A few thin leads cross over a small servo motor on a moving robot arm, on their way to a lamp and a panel in the hood. They must be held just above the motor, clear of it and of a brake beside it.

Datum: the motor's axis on the top face of its mounting plate, x toward the brake, z up.

- M4 threads in the plate at x = 33, y = ±8.
- The motor is 40 mm square and 69 mm high.
- The brake sits on a round plate of 50 mm, centred at x = 52, which begins at z = 8.
- The leads run along x over the motor and are tied at x = -11.
- Free height: 90 mm.
- Pull on the leads: up to 10 N in any direction.
- Quantity: 1,500 a year.

The threads are on one side of the motor and the tie point is on the other, so the bracket has to climb the flank and reach across. One strip of 2 mm DC01 does it, 30 mm wide, laser-cut, bent twice and zinc-plated.

The upright runs from x = 22 to 24. That leaves 2 mm to the motor and about 3 mm to the brake's plate. The foot turns outward under that plate. Foot and a 4 mm screw head end at z = 6, 2 mm below it.

The shelf lies from z = 71 to 73, 2 mm over the motor, and reaches back to x = -17. Two slots of 6 × 2.5 mm at x = -11, 14 mm apart, take one cable tie.

A 10 N pull loads the foot most across its two screw holes. The worst one slants up toward the brake, with a lever of √(44² + 75²) = 87 mm from the holes to the leads at 75 mm height: 870 / ((30 - 9) × 2² / 6) = 62 MPa, well below yield.

The model, in build123d:

```python
"""Lead bracket."""

import math
from build123d import *

def both_sides(y, *xs):
    return [(x, side * y) for x in xs for side in (1, -1)]


CLEAR = {3: 3.4, 4: 4.5, 5: 5.5, 10: 11}
SHEET = 2
BEND_R = 2
TIE_SLOT = (6, 2.5)
TIE_GAP = 14
LEAD_BRACKET, LEAD_BRACKET_X, LEAD_BRACKET_SCREWS, LEAD_TIE_X = (30, 16, 72, 40), 23, both_sides(8, 33), -11  # width, foot, height, shelf; from the motor's axis


def disc(d, z0, z1, at=((0, 0),), mode=Mode.ADD, on=Plane.XY):
    with Locations(*(on.location * Pos(x, y, (z0 + z1) / 2) for x, y in at)):
        Cylinder(d / 2, abs(z1 - z0), mode=mode)


def bore(d, z0, z1, at=((0, 0),), on=Plane.XY):
    disc(d, z0, z1, at, Mode.SUBTRACT, on)


def slab(w, h, z0, z1, r=0, at=((0, 0),), mode=Mode.ADD, on=Plane.XY, taper=0):
    with BuildSketch(on.offset(z0)) as s:
        with Locations(*at):
            RectangleRounded(w, h, r) if r else Rectangle(w, h)
    extrude(s.sketch, abs(z1 - z0), dir=on.z_dir * math.copysign(1, z1 - z0), taper=taper, mode=mode)


def folded(width, points):
    """A strip bent along a line through the middle of the sheet, given as (x, z)."""
    with BuildSketch(Plane.XZ.offset(-width / 2)) as s:
        with BuildLine():
            FilletPolyline(*points, radius=BEND_R + SHEET / 2)
        trace(line_width=SHEET)
    extrude(s.sketch, width, dir=(0, -1, 0))


def angle_line(x0, x1, height):
    return [(x0, SHEET / 2), (x1, SHEET / 2), (x1, height)]


LEAD_LINE = [*angle_line(LEAD_BRACKET_X + LEAD_BRACKET[1], LEAD_BRACKET_X, LEAD_BRACKET[2]), (LEAD_BRACKET_X - LEAD_BRACKET[3], LEAD_BRACKET[2])]
LEAD_TIES = both_sides(TIE_GAP / 2, LEAD_TIE_X)

width, _, height, _ = LEAD_BRACKET
with BuildPart() as p:
    folded(width, LEAD_LINE)
    bore(CLEAR[4], 0, SHEET, LEAD_BRACKET_SCREWS)
    slab(*TIE_SLOT, height - SHEET, height + SHEET, 1, LEAD_TIES, Mode.SUBTRACT)

result = p.part
```
